- One of four legs of a 15.6 kg drone, between a ground skid and the belly.
- Datum: centre of the lower socket's floor, 304 mm from the aircraft's centre plane and 18 mm above the ground.
- Lower socket: 14.2 mm bore, 24 mm deep. Its axis leans 9.5° inboard and 8° toward the aircraft's middle.
- Upper socket: 14.1 mm clamped bore, 26 mm deep. Its floor is 226 mm inboard, 300 mm up and 13 mm toward the middle. Its axis rises inboard at 20° to level and, seen from above, turns 6° away from the aircraft's middle as it does so.
- Payload room: nothing within 200 mm of the centre plane below 200 mm above the ground.
- Load: 400 N upward from the skid at a 1 m/s landing, with no lasting bend.
- Outdoors. Yearly need: 200.

A straight tube between the two sockets would pass about 160 mm from the centre plane at 200 mm height, inside the payload room. The leg therefore rises steeply first and turns inboard above it. That takes one bend of 285 mm radius through 62°, with 66 mm straight at the foot and 30 mm at the top, both longer than the sockets' grip. The large radius can be rolled without flattening the tube. As there is only one bend, in one plane, the same leg serves all four corners.

The worst section is at the upper socket's mouth, 203 mm inboard of the skid: 400 x 203 = 81 N m. A 14 x 2 mm tube has a section modulus of 199 mm³, so it sees about 410 MPa. 6061-T6 would bend. 7075-T6 yields near 500, which leaves a fifth in hand. Anodising protects it outdoors.

CAD program (build123d, mm):

```python
"""Leg."""

import math
from build123d import *

BELLY_Z = 328
SHEET = 1.5
UNDER_Z = BELLY_Z - SHEET
SKID_Y = 305
SLEEVE_D = 20
SKID_Z = SLEEVE_D / 2
TEE_X = 113
TEE_FLOOR = 8
LEG_D, LEG_WALL, LEG_BEND_R, LEG_TOP_L = 14, 2, 285, 30
LEG_SPLAY, LEG_LEAN, LEG_TURN, LEG_SLOPE = 9.5, 8, 11, 20  # at the foot: inward, toward the middle, about itself; at the top: below level
BRACKET_DROP = 9


def sin(angle):
    return math.sin(math.radians(angle))


def cos(angle):
    return math.cos(math.radians(angle))


def way(place, x=0, y=0, z=0):
    return [round(v, 6) for v in (place * Pos(x, y, z)).position - place.position]


def on_skid(sy):
    return Pos(0, sy * SKID_Y, SKID_Z) * Rot(sy * LEG_SPLAY, 0, 0)


def at_foot(sx, sy):
    """z up the leg, x the way that it bends."""
    return on_skid(sy) * Pos(sx * TEE_X, 0, 0) * Rot(0, -sx * LEG_LEAN, 0) * Pos(0, 0, TEE_FLOOR) * Rot(0, 0, sy * (sx * LEG_TURN - 90))


FOOT = at_foot(1, 1)
RISE_ALONG, RISE_ACROSS = way(FOOT, z=1)[2], way(FOOT, x=1)[2]
LEG_BEND = math.degrees(math.acos(sin(LEG_SLOPE) / math.hypot(RISE_ALONG, RISE_ACROSS)) + math.atan2(RISE_ACROSS, RISE_ALONG))
LEG_FOOT_L = (UNDER_Z - BRACKET_DROP - FOOT.position.Z - LEG_TOP_L * sin(LEG_SLOPE) - RISE_ACROSS * LEG_BEND_R * (1 - cos(LEG_BEND))) / RISE_ALONG - LEG_BEND_R * sin(LEG_BEND)
LEG_TOP = Pos(LEG_BEND_R * (1 - cos(LEG_BEND)), 0, LEG_FOOT_L + LEG_BEND_R * sin(LEG_BEND)) * Rot(0, LEG_BEND, 0) * Pos(0, 0, LEG_TOP_L)

with BuildPart() as leg:
    with BuildLine() as path:
        foot = Line((0, 0, 0), (0, 0, LEG_FOOT_L))
        bow = TangentArc(foot @ 1, (LEG_TOP * Pos(0, 0, -LEG_TOP_L)).position, tangent=(0, 0, 1))
        Line(bow @ 1, LEG_TOP.position)
    with BuildSketch():
        Circle(LEG_D / 2)
        Circle(LEG_D / 2 - LEG_WALL, mode=Mode.SUBTRACT)
    sweep(path=path.wire())

result = leg.part
```
